At the rear of a sewer crawler the tether plugs in, and its pull is taken beside the plug by a shackle. One part should hold both. The origin is where the plug's axis meets the flat rear plate; distances are in mm.

- The bulkhead socket has an M20 × 1.5 tail, 14 long, and looks straight back. Its plug has a nut 34 across, and reaches 68 behind the plate.
- The shackle's 6 mm pin is centred 82 behind the plate, 36.4 below and 14.9 right of the plug's axis. The shackle is 11.6 wide inside.
- The plate has four M5 threads, 8.8 deep, for this part: two 16 above the plug's axis and 16 to either side, two 12 below it and 15 to either side. Its O-ring lies round the axis in a groove 24 across inside and 28 outside.
- When the crawler is stuck the pull is 2,900 N. It comes either straight back or upward, leaning 16° to the right; the pin lies square to that upward line.

No part of the pull may reach the plug. It works in dirty water, and the plate behind must stay sealed round the socket's wires.

The upward pull is the hard case, as it bends whatever reaches out to the shackle. I mill block and lug in one from 6061 bar, so there is no joint at the root.

The block is 22 mm thick and 44 wide, a U round the M20 × 1.5 thread, with a web down to the lug. Four M5 screws in counterbores hold it, and its flat back closes on the plate's seal.

The lug leans 16° with the pull, so its 24 mm height stands in line with it. At the block's face the lever is 60 mm: 2,900 × 60 = 174 N m, and a root 16 thick sees 174,000/(16 × 24²/6) = 113 MPa, under half of the yield. The last 24 mm narrow to 10 thick to enter the shackle.

The 7 mm hole has 14 mm of height above its centre and 10 below, since the pull is upward. The lug passes under the plug's nut without touching it, and ends behind the plug.

The part in build123d (millimetres):

```python
"""Connector block."""

import math
from collections import namedtuple
from build123d import *

PITCH = {2: 0.4, 3: 0.5, 4: 0.7, 5: 0.8, 6: 1, 8: 1.25}
CLEAR = {2: 2.4, 3: 3.4, 4: 4.5, 5: 5.5, 6: 6.6, 8: 8.1}
COUNTERBORE = {2: 4.2, 3: 6, 4: 7.5, 5: 9.5}
DRILL_POINT = 140
HULL_REAR = -62
PLATE_T = 8
PLUG_Z, BLOCK_W, BLOCK_L, BLOCK_DROP, BLOCK_TOP_SCREW, BLOCK_LOW_SCREW = 130, 44, 22, 6, (16, 16), (15, -12)
BLOCK_Y = HULL_REAR - PLATE_T
TOW_Y, TOW_DROP, TOW_T, TOW_R, TOW_RISE, TOW_FILLET = -152, 120, 10, 10, 14, 8.5  # the shackle hangs behind the plug, so nothing that it holds can lever on that
TOW_ROOT_T, TOW_TIP_L = 16, 24
SHACKLE_D = 6
EYE_X = 48
EYE_Z = 209
GUIDE_LEAN = 16
Holes = namedtuple("Holes", "plane at d depth pitch ream through sink bore", defaults=(0, False, False, 0, None))


def tapped(plane, at, size, depth, through=False, pitch=None):
    return Holes(plane, at, size, depth, pitch or PITCH[size], through=through)


def drilled(plane, at, d, depth, through=True):
    return Holes(plane, at, d, depth, through=through)


def counterbored(plane, at, size, depth, head_depth):
    return Holes(plane, at, CLEAR[size], depth, through=True, bore=(COUNTERBORE[size], head_depth))


def pilot(hole):
    """Diameter and depth of the drill that goes ahead of a tap or reamer."""
    if hole.pitch:
        return round(hole.d - hole.pitch, 2), hole.depth + 1.6 * hole.pitch
    return (round(hole.d - 0.2, 2), hole.depth + 0.6) if hole.ream else (hole.d, hole.depth)


def drill(*patterns):
    """Cuts hole patterns into the part that is being built. Each pattern's plane faces out of the metal."""
    for hole in patterns:
        r, (core, deep) = hole.d / 2, pilot(hole)
        mouth = [(hole.sink / 2, 0), (r, r - hole.sink / 2)] if hole.sink else [(r, 0)]
        if hole.bore:
            mouth = [(hole.bore[0] / 2, 0), (hole.bore[0] / 2, -hole.bore[1]), (r, -hole.bore[1])]
        run_out = [(core / 2, -hole.depth), (core / 2, -deep)] if deep > hole.depth else []
        end = [(0, -hole.depth)] if hole.through else [*run_out, (0, -deep - core / 2 / math.tan(math.radians(DRILL_POINT / 2)))]
        tool = Solid.revolve(Face(Wire.make_polygon([(x, 0, z) for x, z in [(0, 0), *mouth, (r, -hole.depth), *end]])), 360, Axis.Z)
        add([tool.moved(at) for at in places(hole)], mode=Mode.SUBTRACT)


def places(hole, lift=0):
    """Where the screws or pins of a pattern sit."""
    return [hole.plane.location * Pos(x, y, lift) for x, y in hole.at]


def facing(way, origin):
    """A plane that faces along an axis, with its y upright where it can be."""
    x_dir, z_dir = {"+X": ((0, 1, 0), (1, 0, 0)), "-X": ((0, -1, 0), (-1, 0, 0)), "+Y": ((-1, 0, 0), (0, 1, 0)), "-Y": ((1, 0, 0), (0, -1, 0)),
                    "+Z": ((1, 0, 0), (0, 0, 1)), "-Z": ((1, 0, 0), (0, 0, -1))}[way]
    return Plane(origin, x_dir, z_dir)


BLOCK_SCREWS = [(k * x, z) for x, z in (BLOCK_TOP_SCREW, BLOCK_LOW_SCREW) for k in (-1, 1)]
BLOCK_FACE = facing("-Y", (0, -BLOCK_L, 0))
ROD_AXIS = Pos(EYE_X, TOW_Y, EYE_Z) * Rot(0, GUIDE_LEAN, 0)
TOW_AT = ROD_AXIS * Pos(0, 0, -TOW_DROP)  # ROD_AXIS is the line of the upward pull; the shackle's pin lies square to it and to a pull straight back, so neither bends the lug sideways
BLOCK_AT = Pos(0, BLOCK_Y, PLUG_Z)
TOW_LUG = BLOCK_AT.inverse() * TOW_AT
TOW_REACH = BLOCK_Y - BLOCK_L - TOW_Y + TOW_R
BLOCK_HOLES = [counterbored(BLOCK_FACE, BLOCK_SCREWS, 5, BLOCK_L, 9.5), tapped(BLOCK_FACE, [(0, 0)], 20, BLOCK_L, True, 1.5)]
TOW_HOLE = drilled(Plane(TOW_LUG * facing("+X", (TOW_T / 2, 0, 0)).location), [(0, 0)], SHACKLE_D + 1, TOW_T)


def tow_corners(thick):
    """The lug's section, as it stands on the block's face."""
    points = [(TOW_LUG * Pos(k * thick / 2, 0, z)).position for k, z in ((-1, -TOW_R), (1, -TOW_R), (1, TOW_RISE), (-1, TOW_RISE))]
    return [(p.X, p.Z) for p in points]


def tow_lug(thick):
    with BuildSketch(BLOCK_FACE) as outline:
        Polygon(*tow_corners(thick), align=None)
        fillet(outline.vertices(), 2)
    return outline.sketch


def block_outline():
    """A U round the socket, with a web down to the lug."""
    half, lug = BLOCK_W / 2, tow_corners(TOW_ROOT_T)
    with BuildSketch(BLOCK_FACE) as outline:
        with Locations((0, -BLOCK_DROP)):
            Circle(half)
            Rectangle(BLOCK_W, half + BLOCK_DROP, align=(Align.CENTER, Align.MIN))
        Polygon(*lug[:3], (half, -BLOCK_DROP), lug[3], align=None)
        for points, radius in (([lug[3], (half, -BLOCK_DROP)], TOW_FILLET), (lug[:3], 2), ([(half, half), (-half, half)], 3)):
            fillet([outline.vertices().sort_by_distance(p)[0] for p in points], radius)
    return outline.sketch


with BuildPart() as block:
    extrude(block_outline(), BLOCK_L, dir=(0, 1, 0))
    extrude(tow_lug(TOW_ROOT_T), TOW_REACH - TOW_TIP_L, dir=(0, -1, 0))
    extrude(tow_lug(TOW_T), TOW_REACH, dir=(0, -1, 0))
    drill(*BLOCK_HOLES, TOW_HOLE)

result = block.part
```
